Design the fixed post about which a robot arm's outer link turns. Heights are from the inner link's underside, on the elbow axis.

The link's floor has a Ø26.04 seat at 3 mm, with three screws, M3, coming up on a 9.7 mm radius at 0°, 120° and 240°. Two angular contact bearings, 12 × 21 × 5 mm, and their spacer fill 7.5 to 25 mm; their inner rings are Ø14.9 outside. A ring nut, M12 × 0.75 and 4 mm thick, closes them. From 31 mm up sits a belt pulley with a 10.52 mm bore, which must not turn; its two set screws are at 35 mm, at 0° and 90°.

A Ø2 hose, two Ø1 leads and a Ø0.8 wire come along the floor from the 180° side in a groove 7 mm wide, and must rise through the post. A bush, Ø7.4 and 18 mm long, is glued in at the top.

Worst tilt is 7.1 N·m, and the pulley brings 0.7 N·m. Quantity: 400 yearly, cleanroom.

Nearly everything here is concentric, and the bearing seat must run true, so the post is turned from stainless 303 in one piece, 34.5 mm long.

From the bottom up: a Ø26 flange for the seat and its three threads; a Ø14.6 shoulder that meets only the lower inner ring; a 12.005 mm bearing seat, a light press fit; a Ø10.9 relief and the M12 thread; and a Ø10.5 spindle for the pulley, which rests on the step at 31 mm. A flat 0.4 mm deep on the spindle takes one set screw.

The bore is Ø7.6, for the bush with 0.2 mm of glue room. That leaves enough wall: at the bearing seat the section modulus is π/32 × (12⁴ − 7.6⁴) / 12 = 142 mm³, so 7.1 N·m gives 50 MPa.

A 7 mm slot, milled across the foot from the 180° side to the bore, lets hose and leads in. It passes between two of the screws. The post is passivated.

The part in CadQuery (millimetres):

```python
"""Elbow post."""

import cadquery as cq

LEAD_IN = 0.3
TIGHT = 0.005
B71801 = (12, 21, 5, 14.9)
LINK_GAP = 1
INNER_H = 24
FLOOR_T = 4
ARM_BELT_Z = 7.5
ARM_POST_FLANGE, ARM_POST_SEAT, ARM_POST_BORE, ARM_POST_SCREW_R, ARM_POST_SHOULDER = 26, 1, 7.6, 9.7, 14.6
RELIEF_D = 10.9
RELIEF_Z = (-0.2, 1.3)
SPINDLE_D = 10.5
SPINDLE_Z = (6, 12.5)
SPINDLE_FLAT = 0.4
GROOVE_W = 7
ELBOW_TOP = INNER_H + LINK_GAP
SCREW_D = 3

POST_FOOT = FLOOR_T - ARM_POST_SEAT
POST_FLANGE_TOP, POST_SLOT_TOP = ARM_BELT_Z - 1, ARM_BELT_Z - 0.8
SPINDLE_FOOT, POST_TOP = ELBOW_TOP + SPINDLE_Z[0], ELBOW_TOP + SPINDLE_Z[1]

# The turned contours (diameter, z), from the foot upward
OUTSIDE = [
    # flange
    (ARM_POST_FLANGE - 2 * LEAD_IN, POST_FOOT),
    (ARM_POST_FLANGE, POST_FOOT + LEAD_IN),
    (ARM_POST_FLANGE, POST_FLANGE_TOP - LEAD_IN),
    (ARM_POST_FLANGE - 2 * LEAD_IN, POST_FLANGE_TOP),
    # shoulder
    (ARM_POST_SHOULDER, POST_FLANGE_TOP),
    (ARM_POST_SHOULDER, ARM_BELT_Z - LEAD_IN),
    (ARM_POST_SHOULDER - 2 * LEAD_IN, ARM_BELT_Z),
    # bearing seat
    (B71801[0] + TIGHT, ARM_BELT_Z),
    (B71801[0] + TIGHT, ELBOW_TOP + RELIEF_Z[0]),
    # thread relief
    (RELIEF_D, ELBOW_TOP + RELIEF_Z[0]),
    (RELIEF_D, ELBOW_TOP + RELIEF_Z[1]),
    # thread
    (B71801[0], ELBOW_TOP + RELIEF_Z[1]),
    (B71801[0], SPINDLE_FOOT - LEAD_IN),
    (B71801[0] - 2 * LEAD_IN, SPINDLE_FOOT),
    # spindle
    (SPINDLE_D, SPINDLE_FOOT),
    (SPINDLE_D, POST_TOP - LEAD_IN),
    (SPINDLE_D - 2 * LEAD_IN, POST_TOP),
]
BORE = [
    (ARM_POST_BORE + 2 * LEAD_IN, POST_FOOT),
    (ARM_POST_BORE, POST_FOOT + LEAD_IN),
    (ARM_POST_BORE, POST_TOP - LEAD_IN),
    (ARM_POST_BORE + 2 * LEAD_IN, POST_TOP),
]

post = (
    cq.Workplane("XZ")
    .polyline([(d / 2, z) for d, z in OUTSIDE + BORE[::-1]])
    .close()
    .revolve(360, (0, 0, 0), (0, 1, 0))
)

# Slot from the bore out through the flange
post_slot = (
    cq.Workplane("XY", origin=(-ARM_POST_FLANGE / 2, 0, POST_FOOT))
    .slot2D(ARM_POST_FLANGE + GROOVE_W, GROOVE_W)
    .extrude(POST_SLOT_TOP - POST_FOOT)
)

# A flat that looks along +x
flat = cq.Workplane("XY", origin=(SPINDLE_D / 2 - SPINDLE_FLAT, 0, SPINDLE_FOOT + 1)).box(
    10, 30, POST_TOP - SPINDLE_FOOT - 1, centered=(False, True, False)
)

# Tapped holes through the flange
screws = (
    cq.Workplane("XY", origin=(0, 0, POST_FOOT))
    .polarArray(ARM_POST_SCREW_R, 0, 360, 3)
    .circle(SCREW_D / 2)
    .extrude(POST_FLANGE_TOP - POST_FOOT)
)

result = post.cut(post_slot).cut(flat).cut(screws)
```
